Please design the outer cover of a window cleaning robot; 60,000 a year. Datum: robot's centre on the glass, z outward, mm.

Chassis: seam at z 20.2, plan 240 wide, 237 long at the R11.5 corners, 244 at mid-width. Its screw towers end at z 36, at (±44.5, ±111), (±84, ±106), (±84.5, ±46.5); 2.9 mm screws from below.

Tank bays, both sides: from x 80.5 outward (lids from 75.2), floor z 22.2, half-length 36.5 at x 83 plus 0.34 per mm. Tank screws at (95.7, -43.6), (104.5, 46.6), z 38, mirrored. Lead holes 7 mm at y 15, z 42.

Openings: exhausts y 79.5 to 115.6, 74 to 80 wide, both ends; grips x 45 to 68, y ±49, both sides. On the centre line: label 143 x 22.8, key 15 x 29 at y 47, rocker 13.5 x 8.5 at y -41, flatted 8 mm jack at y -60. Speaker 20 mm at (-94, 95). Rope slot 10.6 wide at -y, from z 35 up. Screwed on from inside: exhaust inserts at (±45.5, ±92), z 58, and grips at (±58, ±55.5), z 47, with 2.9 mm screws; the key's board at (±14.5, 46), z 63.6, with 2.2 mm screws.

The fan motor reaches z 60, with leads above it. Mist, 5 to 50 °C.

Tracks, both ends: the side plates' outer faces lie at y ±105.6, within x ±55 and up to z 52, and the cover backs them. The one at -y rises to z 57.4 within x ±16 and carries the safety rope's yoke, 16 wide, out to y -116.1; in a fall the rope pulls it with 500 N along -y at z 43.5.

The cover has many openings and, in use, little load, so I mould it in ABS with a 2 mm wall. Only when the rope stops a fall can the lower track lean on it: two ribs, 0.3 mm off its side plate, pass that push to the screw bosses through which they run. The exhausts, grips, key, rocker and jack all open along the draw, and one core forms them with the inside. Only the two lead holes in the bay walls lie across it; each takes a slide.

The fan motor and the leads over it need height only along the middle. There a spine rises to about 86.5 mm, while the wings beside it stay under 60 mm. A trough along the spine takes the label, and the jack gets a level seat 2 mm thick with ribs, because the label's bed is curved. The jack's hole is D-shaped, so its flat stops it from turning with the plug's nut.

The chassis screws come from below into blind bosses, so none of them shows on top and no mist gets in through them. Collars stand round the grips and the key. The speaker sits on a ring under a group of small slots.

The model, in build123d:

```python
"""Top shell."""

import math
from functools import cache
from build123d import *

DRAFT = 0.7
PILOT = 2.3
BOSS = 6
SMALL_PILOT = 1.75
SMALL_BOSS = 4.8
BOARD_T = 1.6
HALF_WIDTH, CORNER_Y, BOW_Y, CORNER_R, BOW_R = 120, 118.7, 124.5, 11.5, 2000
OUTLINE = [(HALF_WIDTH, -CORNER_Y, CORNER_R), (HALF_WIDTH, CORNER_Y, CORNER_R), (0, BOW_Y, BOW_R),
           (-HALF_WIDTH, CORNER_Y, CORNER_R), (-HALF_WIDTH, -CORNER_Y, CORNER_R), (0, -BOW_Y, BOW_R)]
SEAM_Z = 20.2
WALL = 2
SKIRT_Z, STEP_Z, STEP_IN, SIDE_DRAFT = 24.6, 26.7, 2.7, 1.5
BEVEL_SIDE, BEVEL_END, BEVEL_RISE = 3, 4.5, 1.25  # the bevel's foot under the wing, and its slope
WING_Z, WING_R = 62.2, 380
SPINE_END = 113
SPINE_CROWN = (87.5, 62.4)  # pairs hold in the middle and at the spine's ends
FACET_IN_X, FACET_IN_Z = (38.8, 52.6), (82, 59.4)
FACET_OUT_X, FACET_OUT_Z = (45.3, 63.5), (77.5, 57.4)
DISH_DEPTH, DISH_X, DISH_TURN_Y, DISH_END_Y, DISH_EDGE = 1.9, 82, 47, 72, 4
SPEAKER_AT, SPEAKER_ROWS, SPEAKER_SLOT, SPEAKER_PITCH = (-94.4, 94.6), (4, 5, 4, 5, 4), (2.1, 1.1), (3, 2)
SPEAKER_DROP = 3.6  # its seat under the wing's skin
ROPE_SLOT_W, ROPE_SLOT_Z, TOP_NOTCH_Z = 10.6, 35, 55.5
SHELL_SCREWS = [(sx * x, sy * y) for x, y in ((44.5, 111), (84, 106), (84.5, 46.5)) for sx in (1, -1) for sy in (1, -1)]
TOWER_Z = 36  # where the shell's bosses meet the chassis
BUTTRESS_T, BUTTRESS_GAP = 1.4, 0.3  # ribs through the bosses beside each track, which back its side plate
STRIP_W, STRIP_L, STRIP_T, STRIP_Z, STRIP_R, STRIP_BED = 22.8, 143, 0.5, 82.2, 480, 1.5
KEY_W = 15
KEY_Y0 = 32.6
KEY_Y1 = 61.8
KEY_RIM = 1.1
KEY_PROUD = 0.6
KEY_FLANGE_Z = 73.5
KEY = [(KEY_W / 2, KEY_Y0, 1.6), (KEY_W / 2, KEY_Y1, 7.3), (-KEY_W / 2, KEY_Y1, 7.3), (-KEY_W / 2, KEY_Y0, 1.6)]
SWITCH_Y = 46
KEY_BOARD_Z = 62
KEY_SCREW_X = 14.5
ROCKER_Y = -41.2
JACK_Y = -60
JACK_D = 8
JACK_FLANGE = 11
JACK_FLAT = 3.5  # from the axis; the barrel's flat keys it in the shell's D-shaped hole
JACK_HOLE, JACK_Z, JACK_SEAT_T = JACK_FLANGE + 0.4, 76.2, 2  # a level seat under the strip
INSERT_Y = 79.5
INSERT_FRONT = 115.6
INSERT_Z = 55
INSERT = [(37.2, INSERT_Y, 10), (40.2, INSERT_FRONT, 2.5), (-40.2, INSERT_FRONT, 2.5), (-37.2, INSERT_Y, 10)]
SCOOP_W = (72.6, 75.4)
INSERT_SCREW = (45.5, 92)
PANEL_EAR_T = 3
GRIP = [(67.7, -42.5, 9), (67.7, 42.5, 9), (57, 46, 8), (50.2, 51, 2.2), (42.4, 0, 260), (50.2, -51, 2.2), (57, -46, 8)]
GRIP_Z = 44
GRIP_SCREW = (58, 55.5)
TANK_FLARE, BEYOND = 0.34, 124
LID_X = 75.2
LID_Y = 39.7
LID_UNDER = 3.5
TANK_X = 83
TANK_Y = 36.5
TANK_FACE_X = 116.7
RECESS_Z = 22.2
RECESS_X = 80.5
TANK_SKIRT_X = 114.6
TANK_SCREWS, TANK_EAR_Z, TANK_EAR_D = [(95.7, -43.6), (104.5, 46.6)], 38, 5.2
LEAD_HOLE_Y, LEAD_HOLE_Z, LEAD_HOLE_D = 15, 42, 7
FRAME_Y = 82.4
HOOD_DEPTH = 21.4
SIDE_T = 1.8
ROCKER_SWITCH_CUT_L = 13.5  # cut-out length
ROCKER_SWITCH_CUT_W = 8.5  # cut-out width
SPEAKER_D = 20  # outside diameter
SIDES = (1, -1)


def slope(degrees):
    return math.tan(math.radians(degrees))


def corners(plan):
    """Each corner of a plan: its place and radius, the ways in and on, the way outward and the angle turned."""
    spots = [Vector(x, y) for x, y, _ in plan]
    for k, (_, _, r) in enumerate(plan):
        come, go = (spots[k] - spots[k - 1]).normalized(), (spots[(k + 1) % len(plan)] - spots[k]).normalized()
        yield spots[k], r, come, go, Vector(come.Y + go.Y, -come.X - go.X).normalized(), math.atan2(come.cross(go).Z, come.dot(go))


def grown(plan, grow):
    return [(*tuple(at + out * (grow / math.cos(turn / 2)))[:2], max(r + math.copysign(1, turn) * grow, r / 2) if r else 0) for at, r, _, _, out, turn in corners(plan)]


def contour(plan, grow=0.0, z=0.0):
    """A plan as a wire with rounded corners, grown outward; z is a height, or a function of x and y."""
    rounds = []
    for at, r, come, go, out, turn in corners(grown(plan, grow)):
        reach = r * math.tan(abs(turn) / 2)
        rounds.append((at - come * reach, at - out * math.copysign(r / math.cos(turn / 2) - r, turn), at + go * reach))
    edges = []
    for k, (a, b, c) in enumerate(rounds):
        edges += [Edge.make_three_point_arc(a, b, c)] if plan[k][2] else []
        edges.append(Edge.make_line(c, rounds[(k + 1) % len(plan)][0]))
    if callable(z):
        return Wire([Edge.make_spline([(p.X, p.Y, z(p.X, p.Y)) for p in e.positions([k / 6 for k in range(7)])], parameters=list(range(7))) for e in edges])
    return Wire(edges).moved(Pos(0, 0, z))


def stack(plan, *levels):
    """A solid with straight sides between levels (grow, z) of one plan."""
    return Solid.make_loft([contour(plan, *level) for level in levels], ruled=True)


def drafted(plan, z0, z1, grow=0.0, draft=DRAFT):
    """A plan drawn from z0 to z1; it narrows on the way."""
    return stack(plan, (grow, z0), (grow - abs(z1 - z0) * slope(draft), z1))


def oblong(x0, x1, y0, y1, r=0.0):
    return [(x1, y0, r), (x1, y1, r), (x0, y1, r), (x0, y0, r)]


def peg(d, z0, z1, draft=DRAFT):
    """A round boss or core pin, d across at z0, that narrows toward z1."""
    plane = Plane((0, 0, z0), x_dir=(1, 0, 0), z_dir=(0, 0, math.copysign(1, z1 - z0)))
    if not draft:
        return Solid.make_cylinder(d / 2, abs(z1 - z0), plane)
    return Solid.make_cone(d / 2, d / 2 - abs(z1 - z0) * slope(draft), abs(z1 - z0), plane)


def pilot(d, z0, z1):
    """The cored hole for a thread-forming screw, d across where the screw grips."""
    return peg(d + 0.06, z0, z1, 0.5)


def block(x0, x1, y0, y1, z0, z1):
    return Solid.make_box(x1 - x0, y1 - y0, z1 - z0, Plane((x0, y0, z0)))


def bar(a, b, width):
    """The plan of a rib from a to b."""
    side = (Vector(b) - Vector(a)).normalized().cross(Vector(0, 0, 1)) * (width / 2)
    return [(p.X, p.Y, 0) for p in (Vector(a) + side, Vector(b) + side, Vector(b) - side, Vector(a) - side)]


def quartered(x, y):
    return [(sx * x, sy * y) for sx in SIDES for sy in SIDES]


def wing(x):
    return WING_Z - WING_R + math.sqrt(WING_R ** 2 - x * x)


def strip_height(y):
    return STRIP_Z - STRIP_R + math.sqrt(STRIP_R ** 2 - y * y)


def on_wing(x, y, drop=0.0):
    """A place on the wing, or drop under it, with z square to it."""
    return Pos(x, y, wing(x)) * Rot(0, math.degrees(math.asin(x / WING_R)), 0) * Pos(0, 0, -drop)


def on_strip(y, drop=0.0):
    return Pos(0, y, strip_height(y)) * Rot(-math.degrees(math.asin(y / STRIP_R)), 0, 0) * Pos(0, 0, -drop)


@cache
def under_arch(top, radius, half, plane="XZ"):
    """All that lies under an arc of that crown height, across the body (XZ) or along it (YZ)."""
    foot = top - radius + math.sqrt(radius ** 2 - half ** 2)
    with BuildPart() as solid:
        with BuildSketch(getattr(Plane, plane)):
            with BuildLine():
                ThreePointArc((-half, foot), (0, top), (half, foot))
                Polyline((half, foot), (half, -20), (-half, -20), (-half, foot))
            make_face()
        extrude(amount=170, both=True)
    return solid.part


def under_wing(drop):
    return under_arch(WING_Z - drop, WING_R, 170)


def under_strip(drop):
    return under_arch(STRIP_Z - drop, STRIP_R, 90, "YZ")


def ease(a, b, width):
    """The larger of two sizes, blended over width."""
    return (a + b + math.hypot(a - b, width)) / 2


def roof_section(y, wall):
    """Across the body at y: crown, facet, hollow flank, finger dish and wing, wall under the skin."""
    along = abs(y) / SPINE_END
    at = lambda pair, power=2: pair[0] + (pair[1] - pair[0]) * along ** power
    fade = min(max((DISH_END_Y - abs(y)) / 20, 0), 1)
    dish = DISH_DEPTH * fade * fade * (3 - 2 * fade)
    inner, outer, crown = Vector(at(FACET_IN_X), 0, at(FACET_IN_Z)), Vector(at(FACET_OUT_X), 0, at(FACET_OUT_Z)), at(SPINE_CROWN, 2.15)
    high = ease(outer.Z - wing(outer.X) + dish, 0, 2)
    low = lambda x: Vector(x, 0, wing(x) - dish)
    heel, toe = low(outer.X + 0.14 * high + 0.8), low(outer.X + 0.6 * high + 4)
    edge = ease(DISH_X - 0.85 * ease(abs(y) - DISH_TURN_Y, 0, 4), toe.X + DISH_EDGE + 2, 2)
    chain = [Vector(inner.X / 2, 0, crown), inner, outer, heel, toe, low(edge - DISH_EDGE), low(edge - DISH_EDGE / 2)]
    normals = [Vector((b - a).Z, 0, (a - b).X).normalized() for a, b in zip(chain, chain[1:])]
    inner, outer, heel, toe, foot = (p + (m + n) * (wall / (1 + m.dot(n))) for p, m, n in zip(chain[1:], normals, normals[1:]))
    top = lambda x: Vector(x, 0, wing(x) - wall * 1.03)
    sweep = [outer, outer + (heel - outer) * 0.7, toe + (heel - toe) * 0.7, toe]
    step = [foot, top(edge - DISH_EDGE / 2) - Vector(0, 0, dish), top(edge - DISH_EDGE / 2), top(edge)]
    edges = [Edge.make_three_point_arc((-inner.X, y, inner.Z), (0, y, crown - wall), (inner.X, y, inner.Z))]
    for s in SIDES:
        put = lambda *points: [Vector(s * p.X, y, p.Z) for p in points]
        edges += [Edge.make_line(*put(inner, outer)), Edge.make_bezier(*put(*sweep)), Edge.make_line(*put(toe, foot)), Edge.make_bezier(*put(*step)),
                  Edge.make_three_point_arc(*put(top(edge), top(100), top(BEYOND))), Edge.make_line(*put(top(BEYOND), Vector(BEYOND, 0, 0)))]
    return Wire([*edges, Edge.make_line((BEYOND, y, 0), (-BEYOND, y, 0))])


@cache
def roof(wall=0.0):
    return Solid.make_loft([roof_section(y, wall) for y in range(-126, 127, 7)])


@cache
def sides(wall=0.0):
    """Skirt, step, side wall and bevel all round; with a wall, the room inside, open at the seam."""
    bevel = lambda x, y: wing(x) - BEVEL_SIDE - (BEVEL_END - BEVEL_SIDE) * min(max((abs(y) - 104) / 12, 0), 1) - 0.4 * wall
    inset = STEP_IN + (wing(HALF_WIDTH / 2) - STEP_Z) * slope(SIDE_DRAFT) * 0.7 + wall
    return stack(OUTLINE, (-wall, SEAM_Z - bool(wall)), (-wall - 0.12, SKIRT_Z - 0.45 * wall), (-wall - STEP_IN, STEP_Z - 0.45 * wall),
                 (-inset, bevel), (-inset - 7, lambda x, y: bevel(x, y) + 7 * BEVEL_RISE), (-inset - 7.5, 100))


@cache
def skin(wall=0.0):
    return sides(wall) & roof(wall)


@cache
def valley(wall=0.0):
    """The trough for the control strip; with a wall, what stands under it."""
    plan, bed = oblong(-STRIP_W / 2, STRIP_W / 2, -STRIP_L / 2, STRIP_L / 2, STRIP_W / 2 - 0.2), STRIP_T + wall
    foot = lambda x, y: strip_height(y) - bed
    return stack(plan, (wall - 0.3, 60), (wall - 0.3, lambda x, y: foot(x, y) - 0.6), (wall + 8.3, lambda x, y: foot(x, y) + 8), (wall + 8.3, 100)) - under_strip(bed)


def flared(x, half, r, inner=None):
    """A tank's trapezoid: half long at x, cut off at inner, open toward the side."""
    inner = x if inner is None else inner
    near, far = half + (inner - x) * TANK_FLARE, half + (BEYOND - x) * TANK_FLARE
    return [(inner, -near, r), (BEYOND, -far, 0), (BEYOND, far, 0), (inner, near, r)]


LID = flared(LID_X, LID_Y, 8)
POCKET = flared(TANK_X, TANK_Y, 7, RECESS_X + 0.3)
SKIRT = flared(LID_X, LID_Y, 0, TANK_SKIRT_X)


def ear_plan(x, y):
    """A tank's screw ear, from the screw to the tank's wall."""
    way = Vector(TANK_FLARE, -math.copysign(1, y)).normalized()
    plan = bar(Vector(x, y) - way * (TANK_EAR_D / 2), Vector(x, y) + way * 3.8, TANK_EAR_D)
    return [(px, py, r) for (px, py, _), r in zip(plan, (2.4, 0, 0, 2.4))]


@cache
def recess(wall=0.0):
    """The right tank's bay with the rebate for its lid; with a wall, what stands behind it."""
    deep = lambda plan, z, grow: drafted(plan, z - wall, 70, grow + wall, -DRAFT)
    with BuildPart() as bay:
        add(deep(LID, 36, 0.1) - under_wing(LID_UNDER + 0.1 + wall))
        add([deep(POCKET, RECESS_Z, 0.2), deep(SKIRT, RECESS_Z, 0.02)])
        add([deep(ear_plan(*at), TANK_EAR_Z, 0.15) for at in TANK_SCREWS])
    return bay.part


def both_sides(shape):
    return [shape, shape.mirror(Plane.YZ)]


def both_ends(shape):
    return [shape, shape.rotate(Axis.Z, 180)]


def front_notch(grow=0.0):
    """Where the exhaust's hollow runs out over the shell's end wall."""
    return drafted(oblong(-SCOOP_W[1] / 2, SCOOP_W[1] / 2, INSERT_FRONT - 2, 140), 50, 70, grow - 0.15, -3) - under_wing(BEVEL_END - 0.3 + grow)


def rope_slots(grow=0.0):
    slot = lambda z: drafted(oblong(-ROPE_SLOT_W / 2, ROPE_SLOT_W / 2, INSERT_FRONT - 0.4 + grow / 4, 140), z - grow, 70, grow, -DRAFT)
    return [slot(TOP_NOTCH_Z), slot(ROPE_SLOT_Z).rotate(Axis.Z, 180)]


def before_rope_slot():
    """The room up to the slanted land behind the rope's slot, on which the mould shuts."""
    return drafted(oblong(-20, 20, -INSERT_FRONT - 1.4, INSERT_FRONT + 1.4), ROPE_SLOT_Z - 2, 70, 0, 3)


def lead_holes():
    return both_sides(Solid.make_cylinder(LEAD_HOLE_D / 2, 3.2, Plane((RECESS_X - 2.6, LEAD_HOLE_Y, LEAD_HOLE_Z), z_dir=(1, 0, 0))))


def rocker_hole(more):
    half = ROCKER_SWITCH_CUT_L / 2 + more
    return oblong(-ROCKER_SWITCH_CUT_W / 2, ROCKER_SWITCH_CUT_W / 2, ROCKER_Y - half, ROCKER_Y + half)


def panel_cuts(rocker, jack, flat=JACK_HOLE):
    """The rocker's cut-out and the jack's hole, cut off at a flat."""
    return [drafted(rocker, 70, 90, 0, 0), (peg(jack, 70, 90, 0) - block(-jack, jack, flat, 2 * jack, 70, 90)).moved(Pos(0, JACK_Y))]


def wedge_seat():
    """The slope under the bed on which the rocker's snap wedges close."""
    x, y = ROCKER_SWITCH_CUT_W / 2, ROCKER_SWITCH_CUT_L / 2
    return Solid.make_loft([contour(oblong(-x, x, -y - more, y + more), 0, z) for more, z in ((-0.2, -0.8), (0.85, -3))], ruled=True).moved(on_strip(ROCKER_Y))


SHELL_BOSSES = [(SHELL_SCREWS[:4], TOWER_Z, 56, BOSS, PILOT), (SHELL_SCREWS[4:], TOWER_Z, 47, BOSS, PILOT),
                (quartered(*INSERT_SCREW), INSERT_Z + PANEL_EAR_T, 65.2, BOSS, PILOT), (quartered(*GRIP_SCREW), GRIP_Z + PANEL_EAR_T, 54.6, BOSS, PILOT),
                ([(s * KEY_SCREW_X, SWITCH_Y) for s in SIDES], KEY_BOARD_Z + BOARD_T, 79, SMALL_BOSS, SMALL_PILOT)]


@cache
def make_top_shell():
    bed = STRIP_T + STRIP_BED
    with BuildPart() as room:  # what the core forms
        add(skin(WALL))
        add([valley(STRIP_BED), *both_sides(recess(RECESS_Z - SEAM_Z + 0.01))], mode=Mode.SUBTRACT)
        standing = [peg(d, foot, 95, -0.5).moved(Pos(*at)) for places, foot, _, d, _ in SHELL_BOSSES for at in places]
        standing += both_sides(drafted(GRIP, 50, 95, 1.5, -0.5))  # collars round the grips
        standing += [peg(SMALL_BOSS, TANK_EAR_Z - 5.6, TANK_EAR_Z - 1, -DRAFT).moved(Pos(s * x, y)) for x, y in TANK_SCREWS for s in SIDES]
        standing += [drafted(KEY, KEY_FLANGE_Z, 90, 1.6, -DRAFT)]  # guide for the key
        ring = peg(SPEAKER_D + 1.6, 38, 60, -DRAFT) - peg(SPEAKER_D - 2.6, 38, 60)
        standing += [ring.moved(Pos(*SPEAKER_AT)) & block(-20, 20, -20, 20, 0, 10).moved(on_wing(*SPEAKER_AT, SPEAKER_DROP))]
        standing += [peg(JACK_FLANGE + 3.4, JACK_Z - JACK_SEAT_T, 80, -DRAFT).moved(Pos(0, JACK_Y))]
        standing += [drafted(bar((-u, JACK_Y - v), (u, JACK_Y + v), 1.2), JACK_Z - JACK_SEAT_T, 84, 0, -DRAFT) for u, v in ((19, 0), (10, 10), (10, -10))]
        standing += [drafted(oblong(-ROPE_SLOT_W / 2 - 1.4, ROPE_SLOT_W / 2 + 1.4, -BOW_Y, 4 - INSERT_FRONT), ROPE_SLOT_Z - 1.5, 66, 0, -DRAFT) - before_rope_slot()]
        face = FRAME_Y + HOOD_DEPTH + SIDE_T + BUTTRESS_GAP
        standing += [drafted(bar((x, math.copysign(face, y)), (x, math.copysign(BOW_Y, y)), BUTTRESS_T - 0.3), TOWER_Z + 0.5, 66, 0, -0.5) for x, y in SHELL_SCREWS[:4]]
        add(standing, mode=Mode.SUBTRACT)
    with BuildPart() as shell:
        add(skin())
        add(room.part, mode=Mode.SUBTRACT)
        add([valley(), *both_sides(recess())], mode=Mode.SUBTRACT)
        add((drafted(KEY, 74.5, 90, KEY_RIM + 0.3) & under_strip(-KEY_PROUD)) - under_strip(bed - 0.5))  # rim round the key
        add([drafted(KEY, 70, 90, 0.3), *panel_cuts(rocker_hole(0.15), JACK_D + 0.2, JACK_FLAT + 0.1), wedge_seat(), *lead_holes()], mode=Mode.SUBTRACT)
        add([*both_sides(drafted(GRIP, GRIP_Z, 95)), *both_ends(drafted(INSERT, INSERT_Z - 5, 95, 0.06))], mode=Mode.SUBTRACT)
        add(peg(JACK_FLANGE + 0.3, JACK_Z, 80, -2).moved(Pos(0, JACK_Y)), mode=Mode.SUBTRACT)
        add(both_sides(peg(4, RECESS_Z + 0.1, RECESS_Z - 0.5, 10).moved(Pos(TANK_FACE_X, 0))), mode=Mode.SUBTRACT)  # room for the tanks' gate marks
        add([*both_ends(front_notch()), *rope_slots()], mode=Mode.SUBTRACT)
        holes = [pilot(d, foot, top).moved(Pos(*at)) for places, foot, top, _, d in SHELL_BOSSES for at in places]
        holes += [pilot(SMALL_PILOT, TANK_EAR_Z + 0.1, TANK_EAR_Z - 6).moved(Pos(s * x, y)) for x, y in TANK_SCREWS for s in SIDES]
        add(holes, mode=Mode.SUBTRACT)
        with BuildSketch(Plane.XY.offset(44)):  # speaker slots
            for row, count in enumerate(SPEAKER_ROWS):
                with Locations((SPEAKER_AT[0], SPEAKER_AT[1] + (row - 2) * SPEAKER_PITCH[1])):
                    with GridLocations(SPEAKER_PITCH[0], 0, count, 1):
                        SlotOverall(*SPEAKER_SLOT)
        extrude(amount=12, mode=Mode.SUBTRACT)
    return shell.part


result = make_top_shell()
```
